- Purpose: an earth terminal on a painted steel transformer tank, to which the station bolts its earth lug.
- One sits low on the tank's end wall, 4 thick. Another sits on the cover's rear skirt, 5 thick and 32 high. Both stand out level from an upright face, which is the datum.
- The joint is an M12 bolt with washers 24 across, upright, for a lug with a 13 hole.
- It must carry 8 kA for 1 s in a fault.
- Cooling fins reach 100 out from either face; the tab must not stand out beyond them.
- Rain and -25 to 40 °C for 25 years. The contact must stay good without paint or upkeep.
- 2,000 a year.

An earth contact has to be bare metal, and bare mild steel would rust under the lug within the 25 years asked for. So the tab is stainless 304, which can still be welded to the mild steel tank. It is a flat laser-cut piece, and both contact faces stay free of powder.

The fault current sets the section. At 40 x 8 = 320 mm² it carries 8,000/320 = 25 A/mm². For stainless steel that gives 0.73e-6 x (25e6)²/4.0e6 = 114 K in one second, between the wall and the lug.

The 13 mm hole stands 25 from the wall. The washer's edge is then 13 clear of it, which leaves room for the weld. To each side the washer has 8 of plate. The tab stands out 44, well inside the fins' 100, and its two free corners are rounded to 10.

CAD program (FreeCAD, mm):

```python
"""Earth tab."""

import FreeCAD as App
import Part
from FreeCAD import Vector

CLEAR = {4: 4.5, 5: 5.5, 6: 6.6, 8: 9, 10: 11, 12: 13, 16: 17.5, 20: 21}
EARTH_TAB_L, EARTH_TAB_W, EARTH_TAB_T, EARTH_TAB_R = 44, 40, 8, 10  # stainless, so that its bare faces stay bright; 8 kA for 1 s warm it by 115 K
EARTH_REACH = 25

tab = Part.makeBox(EARTH_TAB_L, EARTH_TAB_W, EARTH_TAB_T, Vector(-EARTH_TAB_L, -EARTH_TAB_W / 2, 0))
corners = [
    e for e in tab.Edges
    if abs(e.CenterOfMass.x + EARTH_TAB_L) < 0.01 and abs(e.CenterOfMass.z - EARTH_TAB_T / 2) < 0.01
]
tab = tab.makeFillet(EARTH_TAB_R, corners)
tab = tab.cut(Part.makeCylinder(CLEAR[12] / 2, EARTH_TAB_T + 2, Vector(-EARTH_REACH, 0, -1)))

result = tab
Part.show(result)
```
